- Purpose: join a forklift's two fork bars to the rollers that guide the carriage in its mast. One plate each side.
- Datum: the lower roller's axis. The upper one is 370 straight above it. Each roller stands on a pivot with a 30 mm spigot, and its middle is 21 outside the plate.
- The fork bars' rear faces are 158.5 in front, at heights −16 to 51 and 222 to 289. When the forks are set closer together, their hooks pass the plate and reach 5 behind these faces: the lower ones below height −19, the upper ones above 290.
- A 20 mm cross bar for the chain anchors meets the inner side at height 25 to 45, from 30 to 146 in front.
- Mast ties pass 34.5 behind the axis. The upright's flanges begin 4 outside the plate's outer face.
- Each roller bears 10.4 kN, forward on one and backward on the other.
- 100 trucks a year, 200 plates.

All the joints lie in one upright plane, so a flat plate does it: S355, 20 thick, laser-cut and welded to the bars. The thickness backs up the pivots, each of which brings 10.4 kN × 31 mm = 322 N m of sideways bending, reckoned to the middle of the plate's thickness.

Two limbs reach forward to the fork bars. Between them the front edge is cut back, as no force enters there. The rear edge stands 30.5 behind the roller axis, which leaves 4 to the mast ties.

The carriage's weight counts against the truck's stability, so a 46 × 250 window opens the middle. It stops 45 short of both roller holes, where the load is concentrated. Its corners have 20 mm radii, and the outline's inner corners 20 to 25, to keep stress from gathering.

Both pivot holes are cut in the same pass as the outline, so their spacing needs no jig.

CAD program (build123d, mm):

```python
"""Roller plate. The lower roller's axis is at x = 43.5, z = 575; the fork bars lie towards -x, and z points up."""

import math
from build123d import *

X = Vector(1, 0, 0)
Y = Vector(0, 1, 0)
RAIL_W = 91
RAIL_BACK = 89
RAIL_X = RAIL_BACK - RAIL_W / 2
CARRIAGE_ROLLERS = (575, 945)
PIVOT_HOLE = 30
FORK_T = 40
FORK_FACE = -185
BAR_X = FORK_FACE + FORK_T
BAR_T = 30
ROLLER_PLATE_T = 20
ROLLER_PLATE_WINDOW = (0, 46, 635, 885)  # it lies between the rails


def sin(a):
    return math.sin(math.radians(a))


def tan(a):
    return math.tan(math.radians(a))


def on(at, way, x=None):
    """A place whose z points along the way."""
    return Plane(Vector(at), x_dir=x or (Y if abs(way.X) > 0.9 else X), z_dir=way).location


def bosses(spots, way, d, length, mode=Mode.ADD):
    with Locations(*[on(p, way) for p in spots]):
        Cylinder(d / 2, length, align=(Align.CENTER, Align.CENTER, Align.MIN), mode=mode)


def holes(spots, way, d, depth):
    bosses(spots, way, d, depth, Mode.SUBTRACT)


def shape(corners):
    """A sketch from corners (u, v) or (u, v, radius)."""
    points, ends, edges = [Vector(c[0], c[1]) for c in corners], [], []
    for k, (corner, p) in enumerate(zip(corners, points)):
        a, b = (points[k - 1] - p).normalized(), (points[(k + 1) % len(points)] - p).normalized()
        r, half = (corner[2] if len(corner) > 2 else 0), a.get_angle(b) / 2
        ends.append((p + a * (r / tan(half)), p + (a + b).normalized() * (r / sin(half) - r), p + b * (r / tan(half))) if r else (p,))
    for before, here in zip(ends[-1:] + ends, ends):
        if (here[0] - before[-1]).length > 1e-6:
            edges.append(Edge.make_line(before[-1], here[0]))
        if len(here) > 1:
            edges.append(Edge.make_three_point_arc(*here))
    return Face(Wire(edges))


def oblong(u0, u1, v0, v1, r=0):
    return [(u0, v0, r), (u1, v0, r), (u1, v1, r), (u0, v1, r)]


def side(corners, y0, y1, mode=Mode.ADD):
    """Extrudes an outline in (x, z)."""
    extrude(Plane.XZ.offset(-y0) * shape(corners), y1 - y0, dir=Y, mode=mode)


CUT = Mode.SUBTRACT
BAR_BACK = BAR_X + BAR_T

with BuildPart() as part:
    side([(BAR_BACK, 568), (-70, 525, 10), (74, 525, 15), (74, 980, 25), (0, 980, 25), (-50, 860, 20), (BAR_BACK, 860),
          (BAR_BACK, 790), (-45, 770, 25), (-45, 650, 20), (BAR_BACK, 640)], 0, ROLLER_PLATE_T)
    holes([(RAIL_X, 0, z) for z in CARRIAGE_ROLLERS], Y, PIVOT_HOLE, ROLLER_PLATE_T)
    side(oblong(*ROLLER_PLATE_WINDOW, 20), 0, ROLLER_PLATE_T, CUT)

result = part.part
```
